- Joins two folding propeller blades to a drone motor.
- Datum: the motor's top face, z = 0, on the shaft's axis.
- Motor: a round head, 16 mm across and 2 mm high, centres the part; four M3 threads lie on a 26 mm circle.
- Blades: pivots at x = ±30. Each root is 25 mm wide and round at the pivot, 10 mm thick, with a 0.5 mm washer on each side and a 0.7 mm spring washer above.
- Pivot bolts come from above: 8 mm shank, 17 mm long, and M5 thread 5.5 mm long. A separate 3 mm plate on top supports their upper ends.
- Each blade must fold at least 90° either way, and be stopped soon after.
- Loads at 3,900 rpm: 2 kN outward and 65 N of lift per blade; 5.5 N m of torque.
- Outdoors, wet.
- 1,200 a year.

A bolt held at one end only would bend under 2 kN, so the hub holds its lower end and the plate its upper end, about 1 kN each. The hub is an oval base 8.5 mm thick with a central block that carries the plate. Blade, washers and spring washer set the block's top at 20.2 mm.

I mill it from 6061-T6, as both pivots must match the plate's holes within 0.05 mm.

Each pivot starts with an 8 mm pilot, 2.2 mm deep, that seats the bolt's shank, so its M5 thread carries no side load. The thread has the remaining 6.3 mm. Past the 16.06 mm centre bore the base keeps about 118 mm², so the pull gives roughly 8 MPa.

The block measures 32 × 27 mm with 4 mm corners. It clears the round blade roots by 1.5 mm, and its corners meet the blades' flanks at 98°, past the 90° needed. Four 3.4 mm holes let screws clamp plate and hub to the motor together.

The model, in FreeCAD:

```python
"""Propeller hub."""

import FreeCAD as App
import Part
from FreeCAD import Vector
from math import sqrt

CLEAR = {3: 3.4, 4: 4.5, 5: 5.5, 8: 8.4}
RUN = 0.06  # play of the centre bore on the motor's head
SHAFT_HEAD = (16, 2)
PIVOT_X = 30
ROOT_T = 10
PIVOT_D = 8
PIVOT_PILOT = 2.2
WASHER_T = 0.5
WAVE_GAP = 0.7
PROP_PCD = 26
PROP_END_R = 11
PROP_HALF_W = 15
PROP_BASE_T = 8.5
PROP_BLOCK = (32, 27)
PROP_BLOCK_R = 4
PROP_HUB_H = PROP_BASE_T + ROOT_T + 2 * WASHER_T + WAVE_GAP


def corners(length, width):
    return [(x * length / 2, y * width / 2) for x in (-1, 1) for y in (-1, 1)]


def holes(places, d, depth):
    """Holes that run along -z of each place, from just above it."""
    return [Part.makeCylinder(d / 2, depth + 1, place - Vector(0, 0, depth)) for place in places]


PROP_HOLES = corners(PROP_PCD / sqrt(2), PROP_PCD / sqrt(2))


def hub_outline():
    """An oval of four arcs."""
    big = (PIVOT_X ** 2 + PROP_HALF_W ** 2 - PROP_END_R ** 2) / (2 * (PROP_HALF_W - PROP_END_R))
    touch = Vector(PIVOT_X, big - PROP_HALF_W, 0).normalize() * PROP_END_R + Vector(PIVOT_X, 0, 0)
    edges = []
    for s in (1, -1):
        edges.append(Part.Arc(Vector(s * touch.x, -s * touch.y, 0),
                              Vector(s * (PIVOT_X + PROP_END_R), 0, 0),
                              Vector(s * touch.x, s * touch.y, 0)).toShape())
        edges.append(Part.Arc(Vector(s * touch.x, s * touch.y, 0),
                              Vector(0, s * PROP_HALF_W, 0),
                              Vector(-s * touch.x, s * touch.y, 0)).toShape())
    return Part.Face(Part.Wire(edges))


hub = hub_outline().extrude(Vector(0, 0, PROP_BASE_T))
block = Part.makeBox(*PROP_BLOCK, PROP_HUB_H, Vector(-PROP_BLOCK[0] / 2, -PROP_BLOCK[1] / 2, 0))
block = block.makeFillet(PROP_BLOCK_R, [e for e in block.Edges if e.BoundBox.ZLength > PROP_HUB_H / 2])
hub = hub.fuse(block).removeSplitter()

cuts = [Part.makeCylinder((SHAFT_HEAD[0] + RUN) / 2, PROP_HUB_H)]
cuts += holes([Vector(x, y, PROP_HUB_H) for x, y in PROP_HOLES], CLEAR[3], PROP_HUB_H)
hub = hub.cut(cuts)
for d, depth in ((5, PROP_BASE_T), (PIVOT_D, PIVOT_PILOT)):
    hub = hub.cut(holes([Vector(x, 0, PROP_BASE_T) for x in (-PIVOT_X, PIVOT_X)], d, depth))

result = hub.removeSplitter()
Part.show(result)
```
